Each driven pedal of a leg trainer turns in two ball bearings, 15 x 32 x 9 mm, and this part holds one of them on the outside of an aluminium cheek 4.5 mm thick with a 42 mm bore. Four M5 screws on a 58 mm circle hold it, and a 6 mm stop pin on the same circle must reach inwards through the cheek. On one side of the pedal a gearbox is screwed on top, with a 40 mm pilot 2 mm high and the same screw circle; on the other side the neighbouring pedal passes, and only 24.5 mm lie between the cheek and the plane midway between them. The bearing's outer ring must be free to slide. 120 are wanted a year, and one design should serve both sides.

Everything here is centred on the ankle, so the part is turned from 6061 and then drilled. A spigot 4 mm long locates it in the cheek. The 32 mm bearing seat starts inside that spigot and is 10 mm deep. That puts the bearing partly within the cheek and keeps the flange down to 11 mm, well inside the 24.5 mm on the crowded side.

A lip with a 28 mm opening ends the seat. The H7 bore lets the outer ring slide, and 0.2 mm is left between ring and lip, so the bearings are never forced together. The outer face has a 40 mm recess, 2.2 mm deep, for the gearbox's pilot; on the other side it simply stays empty.

The screw holes are counterbored 5.5 mm deep, so no head stands out where the other pedal passes. The stop pin is pressed into a 6 mm hole between two screws.

The model, in FreeCAD:

```python
"""Ankle housing."""

import math
import FreeCAD as App
import Part
from FreeCAD import Vector

DOWN = Vector(0, 0, -1)
CLEAR = {3: 3.4, 4: 4.5, 5: 5.5, 6: 6.6, 8: 9}  # clearance holes, ISO 273 medium
COUNTERBORE = (9.5, 5.5)  # for an M5 cap screw: diameter, depth
TOWER_R = 38
ANKLE_PILOT = 42
ANKLE_PCD = 58
ANKLE_HOUSING_T = 11
GEARBOX_PILOT = (40, 2)
ANKLE_PIN = (6, 24)


def polar(length, angle, about=(0, 0)):
    return about[0] + length * math.cos(math.radians(angle)), about[1] + length * math.sin(math.radians(angle))


def slant(a, b):
    return math.degrees(math.atan2(b[1] - a[1], b[0] - a[0]))


def ring(diameter, angles):
    return [polar(diameter / 2, angle) for angle in angles]


SQUARE = range(45, 360, 90)


def drill(shape, diameter, depth, points, along=DOWN):
    """Holes in the shape, from the points on its surface."""
    return shape.cut([Part.makeCylinder(diameter / 2, depth, Vector(*point), along) for point in points])


def at_height(z, points):
    return [(x, y, z) for x, y in points]


def chamfered(points):
    """A turned section (radius, z); a third number chamfers that corner."""
    out = []
    for k, point in enumerate(points):
        if len(point) == 2:
            out.append(tuple(point))
        else:
            out += [polar(point[2], slant(point, other), point) for other in (points[k - 1], points[(k + 1) % len(points)])]
    return out


def turned(section):
    corners = [Vector(r, 0, z) for r, z in chamfered(section)]
    face = Part.Face(Part.makePolygon(corners + corners[:1]))
    return face.revolve(Vector(0, 0, 0), Vector(0, 0, 1), 360)


ANKLE_SEAT = 6  # the seat of a 6002 bearing ends this far outside the cheek
ANKLE_BORE = 32  # H7: the outer ring may slide
ANKLE_HOUSING = [(ANKLE_BORE / 2, -4, 0.5), (ANKLE_PILOT / 2 - 0.02, -4, 0.5), (ANKLE_PILOT / 2 - 0.02, 0), (TOWER_R - 2, 0, 0.5), (TOWER_R - 2, ANKLE_HOUSING_T, 1),
                 (GEARBOX_PILOT[0] / 2, ANKLE_HOUSING_T, 0.5), (GEARBOX_PILOT[0] / 2, ANKLE_HOUSING_T - GEARBOX_PILOT[1] - 0.2),
                 (14, ANKLE_HOUSING_T - GEARBOX_PILOT[1] - 0.2, 0.5), (14, ANKLE_SEAT), (ANKLE_BORE / 2, ANKLE_SEAT)]

# with its screws sunk, it passes the neighbouring pedal's housing 27 apart
housing = turned(ANKLE_HOUSING)
places = at_height(ANKLE_HOUSING_T, ring(ANKLE_PCD, SQUARE))
housing = drill(housing, CLEAR[5], ANKLE_HOUSING_T, places)
housing = drill(housing, *COUNTERBORE, places)
housing = drill(housing, ANKLE_PIN[0], ANKLE_HOUSING_T, [(ANKLE_PCD / 2, 0, ANKLE_HOUSING_T)])

result = housing
Part.show(result)
```
